Joins a robot motor's shaft to the floating oval cam of its reducer. z = 0 is the motor end.
- Shaft: 8 mm, for an H7 bore, with a 3 mm key on +X that needs room to 5.4 mm from the axis. The reducer pulls the hub inward with an estimated 150 N, so it must be locked on the shaft, through a tool hole in the motor adapter at z = 3.
- The cam lies from z = 7.5 to 17, with an 18.4 mm bore, and must float 0.2 mm each way.
- A coupling ring follows to z = 19: 26 mm across, 18.6 mm bore, with two lugs along Y, 4.985 wide, up to z = 20.4. Play there counts as backlash.
- A 0.5 mm washer under the cam, held by an 18 x 1.2 DIN 471 circlip.
- Screw heads lie at z = 22.5.
- 2 N m peak, 7,300 rpm; 3,000 a year.

Everything on the hub slides on from the motor end, so the hub is a plain 18 mm sleeve with a flange at its far end and a circlip groove near the motor. The groove, 17 mm in diameter, ends at z = 7, right under the washer.

The flange is 26 mm across to match the coupling ring. It starts at z = 19.1, 0.1 mm past the coupling ring; with the circlip's 0.1 mm of play in its groove, that makes 0.2 mm of end float. It ends at 21.1, clear of the screw heads by 1.4 mm. Its slot is 5 mm wide and ground, for 0.015 mm of play. It is 2.2 mm deep, just past the flange, so the flanks are full height.

Two M3 set screws at z = 3, at 135° and 225°, push the shaft toward the key's side. Being 4 mm long in a 5 mm wall, they stay below the surface.

The steel is 42CrMo4 bar at 30 HRC, turned and reamed, with the keyway broached right through. No hardening follows, so the bore keeps its size.

CAD program (FreeCAD, mm):

```python
"""Hub. The keyway lies on +X, the coupling slot along Y."""

import FreeCAD as App
import Part
from FreeCAD import Vector

SMALL_EDGE = 0.3
FLEX_W = 6.2
CAM_NOSE_H = 1
CAM_SHOULDER_T = 0.8
OLDHAM_D = 26
OLDHAM_T = 2
SLOT_W, SLOT_DEPTH = 5, 1.5
END_FLOAT = 0.1
CAM_SEAT_TOP = CAM_NOSE_H + FLEX_W
CAM_H = CAM_SEAT_TOP + CAM_SHOULDER_T + SLOT_DEPTH
HUB_D = 18
HUB_BORE, KEY_W, KEY_TO = 8, 3, 5.4  # motor shaft 8 H7 with a 3 mm key
HUB_FLANGE_T, HUB_SLOT_DEPTH = 2, 2.2
SET_D = 3
SET_Z = 3
SET_ANGLES = (135, 225)
CLIP_GROOVE_D = 17
CLIP_GROOVE_W = 1.3
CLIP_TOP = 7
WASHER_T = 0.5
Z_CAM = CLIP_TOP + WASHER_T
Z_OLDHAM = Z_CAM + CAM_H
HUB_NECK_L = Z_OLDHAM + OLDHAM_T + END_FLOAT
HUB_L = HUB_NECK_L + HUB_FLANGE_T


def half_section(*corners):
    """The half section of a turned piece through corners (diameter, z)."""
    points = [Vector(d / 2, 0, z) for d, z in corners]
    return Part.Face(Part.makePolygon(points + points[:1]))


def sunk_hole(d, depth, edge):
    """A hole down from the origin with a 90 degree countersink, which runs on 1 mm above it."""
    r = d / 2 + edge
    hole = Part.makeCylinder(d / 2, depth, Vector(0, 0, -depth))
    return hole.fuse(Part.makeCone(0, r + 1, r + 1, Vector(0, 0, -r)))


def at(z, angle=0):
    return App.Placement(Vector(0, 0, z), App.Rotation(Vector(0, 0, 1), angle))


groove_z = CLIP_TOP - CLIP_GROOVE_W
hub = half_section(
    (HUB_BORE + 2 * SMALL_EDGE, 0), (HUB_D - 2 * SMALL_EDGE, 0), (HUB_D, SMALL_EDGE),
    (HUB_D, groove_z), (CLIP_GROOVE_D, groove_z), (CLIP_GROOVE_D, CLIP_TOP), (HUB_D, CLIP_TOP),
    (HUB_D, HUB_NECK_L), (OLDHAM_D, HUB_NECK_L),
    (OLDHAM_D, HUB_L - SMALL_EDGE), (OLDHAM_D - 2 * SMALL_EDGE, HUB_L),
    (HUB_BORE, HUB_L), (HUB_BORE, SMALL_EDGE)).revolve(Vector(0, 0, 0), Vector(0, 0, 1), 360)

slot_l = OLDHAM_D + 1
hub = hub.cut(Part.makeBox(SLOT_W, slot_l, HUB_SLOT_DEPTH, Vector(-SLOT_W / 2, -slot_l / 2, HUB_L - HUB_SLOT_DEPTH)))
hub = hub.cut(Part.makeBox(KEY_TO, KEY_W, HUB_L, Vector(0, -KEY_W / 2, 0)))

outward = App.Placement(Vector(HUB_D / 2, 0, 0), App.Rotation(Vector(0, 1, 0), 90))
for angle in SET_ANGLES:
    hole = sunk_hole(SET_D, HUB_D / 2, SMALL_EDGE)
    hub = hub.cut(hole.transformed((at(SET_Z, angle) * outward).toMatrix()))

result = hub.removeSplitter()
Part.show(result)
```
